Between the cast barrel of a robot's wrist joint and its plastic cap, this piece keeps out dust and splashes to IP54; 9,000 a year are needed, and caps come off for service. The barrel is 76 mm outside with a 2.7 mm wall, and its rim is cut at 22° to the square section; the cap has the same slope and an edge that runs from about 36.2 to 40 mm from the axis, rests on three posts under M3 screws, and so leaves a gap of 2 mm, give or take a few tenths. Six tongues of the cap pass through the opening, up to 35.1 mm from the axis.

The posts stop the cap, so the seal must fill a gap that varies by a few tenths without pushing the plastic out of shape. Closed-cell foam 3 mm thick, squeezed to 2 mm, does that. The cap's edge covers about 450 of the rim's 670 mm²; at about 0.1 MPa the foam pushes there with 45 N, or 15 N per screw.

A cylinder cut at 22° has an oval rim, longer by 1 / cos 22° = 1.08. The ring is therefore an ellipse, 83.7 × 77.6 mm outside and 76.4 × 70.8 mm inside. It stands 0.8 mm over the barrel's outside, which forgives a little misplacing, and its inner edge lies 0.3 mm outside the tongues' reach. That edge is square to the sheet, though, and the tongues run along the joint's axis: over the 2 mm it drifts 2 × sin 22° = 0.75 mm sideways, so a tongue or two can press a few tenths into the foam, which gives way.

Being flat, it is cut from sheet on a die. One side is self-adhesive and sticks to the cap, so it comes off with the cap and can't fall into the joint.

CAD program (CadQuery, mm):

```python
"""Small gasket."""

import math
import cadquery as cq


class Small:
    r = 38
    rim_slope = 22


GASKET_T = 3


def tan(degrees):
    return math.tan(math.radians(degrees))


j = Small

stretch = math.hypot(1, tan(j.rim_slope))
gasket = (
    cq.Workplane("XY")
    .ellipse((j.r + 0.8) * stretch, j.r + 0.8)
    .ellipse((j.r - 2.6) * stretch, j.r - 2.6)
    .extrude(GASKET_T)
)

result = gasket
```
